This shaft drives the final wheel on one side of a tracked machine's gearbox. Measure along it from the machine's centre plane. A driving gear sits from 17 to 53 mm; its bore is an involute spline, 29 teeth of module 1.25 with a 20° pressure angle, and it must be kept there. Two 32008 taper bearings (40 × 68 × 19) stand at 53 to 72 and 110 to 129 mm, and each cone needs a shoulder on the side toward the other. Between them runs the final wheel: 41 teeth, module 4, profile shift −0.4, from 74 to 108 mm, at 106 mm centres. The shaft enters from outside through 68 mm bores, with the driving gear already in the case. Stay between 10 and 134 mm. Torque is 360 N m when a track slips, 700 N m in short peaks and, rarely, 2,200 N m when one jams, both ways, at up to 560 r/min in oil. We need 400 a year.

The centre distance settles the teeth: 2 × 106 / 4 − 41 = 12. So few would be undercut, so I shift the profile by +0.4, which also balances the wheel's −0.4. The root is then 41.2 mm, too little to bore for a 40 mm shaft, so pinion and shaft are one piece. The 59.2 mm tips pass the 68 mm bores.

The teeth run from 72 to 110 mm, 2 mm past the wheel at each end, and their ends are the bearings' shoulders. The driving gear slides on a hobbed spline up to the inner cone, and a circlip in a 36 mm groove holds it there.

The hob runs out over a 33 mm relief with 2 mm radii. That is the thinnest part under torque: 700 N m gives 99 MPa of shear, and a jam 312 MPa.

At slip the teeth carry 360 / 0.024 = 15 kN, so they need hard flanks. A jam brings some 90 kN, still to be tested. I turn and hob the shaft in 16MnCr5, case harden it and grind the bearing seats.

The model, in build123d:

```python
"""Pinion shaft. The cones of its taper bearings are pressed against the ends of the teeth."""

import math
from build123d import *

FINAL_PINION = (4, 12, 0.4)
PINION_SPLINE = (1.25, 29, 0)
BACKLASH = 0.15
SPLINE_PLAY = 0.1
PRESS = 0.02


def polar(r, angle, centre=(0, 0)):
    return centre[0] + r * math.cos(math.radians(angle)), centre[1] + r * math.sin(math.radians(angle))


WEB_SEAT_X = 53
BEARINGS = {"6204": (20, 47, 14), "6205": (25, 52, 15), "6205RS": (25, 52, 15), "6206": (30, 62, 16), "61907": (35, 55, 10), "6208": (40, 80, 18), "6210": (50, 90, 20),
            "NJ205": (25, 52, 15), "NU207": (35, 72, 17), "32008": (40, 68, 19), "22206": (30, 62, 20)}
CIRCLIPS = {12: (11.5, 1, 3.3, 1.8, 1.7, 3.3), 20: (19, 1.2, 4, 2.6, 2, 3.6), 34: (32.3, 1.5, 5.4, 3.8, 2.5, 4.8), 38: (36, 1.75, 5.8, 4.2, 2.5, 5.2)}


def outline(points):
    """A polygon; a third number rounds that corner."""
    corners = []
    for before, here, after in zip(points[-1:] + points[:-1], points, points[1:] + points[:1]):
        p, r = Vector(*here[:2]), here[2] if len(here) > 2 else 0
        u, v = (Vector(*before[:2]) - p).normalized(), (Vector(*after[:2]) - p).normalized()
        half = math.radians(u.get_angle(v)) / 2
        corners.append((p + u * (r / math.tan(half)), p + (u + v).normalized() * (r / math.sin(half) - r), p + v * (r / math.tan(half))) if r else (p,))
    edges = []
    for corner, following in zip(corners, corners[1:] + corners[:1]):
        edges += [Edge.make_three_point_arc(*corner)] if len(corner) > 1 else []
        edges += [Edge.make_line(corner[-1], following[0])] if (corner[-1] - following[0]).length > 1e-6 else []
    face = Face(Wire(edges))
    return face if face.normal_at().Z > 0 else -face


def steps(z, *rows, inside=False, edge=0.5):
    """Corners (r, z) of a stepped round from z on: rows of (diameter, end). Lead-in chamfers, but none on circlip grooves."""
    points, sign = [], -1 if inside else 1
    lengths = [row[1] - start for row, start in zip(rows, [z, *(row[1] for row in rows)])]
    for k, (d, end) in enumerate(rows):
        r = d / 2
        lead = [lengths[k] > 1.9 and (not 0 <= j < len(rows) or sign * (d - rows[j][0]) > 2.5 * edge and lengths[j] > 2.8) for j in (k - 1, k + 1)]
        points += [(r - sign * edge, z), (r, z + edge)] if lead[0] and edge else [(r, z)]
        points += [(r, end - edge), (r - sign * edge, end)] if lead[1] and edge else [(r, end)]
        z = end
    return points


def relieved(points, d, r):
    """The same with the corners of the reliefs of that diameter rounded."""
    return [(*p, r) if p[0] == d / 2 else p for p in points]


def section(outer, inner=None):
    """The half section of a round piece about z."""
    return Plane.XZ * outline(outer + (inner or [(0, outer[0][1]), (0, outer[-1][1])])[::-1])


def tip_d(gear):
    return gear[0] * (gear[1] + 2 + 2 * gear[2])


def root_d(gear):
    return gear[0] * (gear[1] - 2.5 + 2 * gear[2])


def flank(gear, backlash, count, low=0):
    """Radius and half angle of an involute tooth (20 degrees), from low or the root to the tip."""
    m, z, shift = gear
    alpha = math.radians(20)
    base, tip = m * z / 2 * math.cos(alpha), tip_d(gear) / 2
    half = (math.pi / 2 + 2 * shift * math.tan(alpha) - backlash / m) / z + math.tan(alpha) - alpha
    low = max(base, low or root_d(gear) / 2)
    radii = [low + (tip - low) * (k / (count - 1)) ** 1.5 for k in range(count)]
    return [(r, math.degrees(half - math.tan(math.acos(base / r)) + math.acos(base / r))) for r in radii]


def root_fillet(gear, backlash):
    """The same for the curve that the hob's rounded tip leaves at the root."""
    m, z, shift = gear
    pitch_r, tip_r, rows = m * z / 2, 0.2 * m, []
    depth, land = (1.25 - shift) * m - tip_r, math.pi * m / 4 + backlash / 2 - 1.25 * m * math.tan(math.radians(20)) - tip_r * math.tan(math.radians(35))
    for angle in map(math.radians, (0, 25, 45, 60, 70)):
        u, v = depth * math.tan(angle) + tip_r * math.sin(angle), pitch_r - depth - tip_r * math.cos(angle)
        rows.append((math.hypot(u, v), 180 / z - math.degrees(math.atan2(u, v) - (depth * math.tan(angle) - land) / pitch_r)))
    return rows


def tooth_gaps(gear, backlash=BACKLASH):
    """What a hob takes away, as one ring; a tooth stands on +x."""
    rows, pitch, edges = root_fillet(gear, backlash), 360 / gear[1], []
    rows += flank(gear, backlash, 5, rows[-1][0])[1:]
    rows.append((rows[-1][0] + 0.5, rows[-1][1]))
    for k in range(gear[1]):
        one, two = ([Vector(*polar(r, k * pitch + (a if way else pitch - a))) for r, a in rows] for way in (1, 0))
        edges += [edge for side in (one, two) for edge in (Edge.make_spline(side[:5]), Edge.make_spline(side[4:9]), Edge.make_line(*side[8:]))]
        edges += [Edge.make_line(one[0], two[0]), Edge.make_line(two[-1], one[-1].rotate(Axis.Z, pitch))]
    return Face(Wire.make_circle(rows[-1][0] + 1), [Wire(edges)])


def cut_teeth(gear, z0, z1, backlash=BACKLASH):
    extrude(Pos(0, 0, z0) * tooth_gaps(gear, backlash), z1 - z0, dir=(0, 0, 1), mode=Mode.SUBTRACT, clean=False)


def relief_d(spline):
    """The hob runs out over this diameter."""
    return round(root_d(spline) - 0.1, 1)


PINION_SPLINE_X, PINION_TEETH_X, PINION_CLIP, RELIEF_R = (12, 41), (72, 110), 15.1, 2
PINION_END = PINION_TEETH_X[1] + BEARINGS["32008"][2]

(groove, t), seat, relief = CIRCLIPS[38][:2], BEARINGS["32008"][0] + PRESS, relief_d(PINION_SPLINE)
with BuildPart() as shaft:
    revolve(section(relieved(steps(PINION_SPLINE_X[0], (tip_d(PINION_SPLINE), PINION_CLIP), (groove, PINION_CLIP + t + 0.1), (tip_d(PINION_SPLINE), PINION_SPLINE_X[1] - RELIEF_R), (relief, WEB_SEAT_X + 0.5),
                                   (seat, PINION_TEETH_X[0]), (tip_d(FINAL_PINION), PINION_TEETH_X[1]), (seat, PINION_END)), relief, RELIEF_R)), Axis.Z)
    cut_teeth(PINION_SPLINE, *PINION_SPLINE_X, SPLINE_PLAY)
    cut_teeth(FINAL_PINION, *PINION_TEETH_X)

result = shaft.part
```
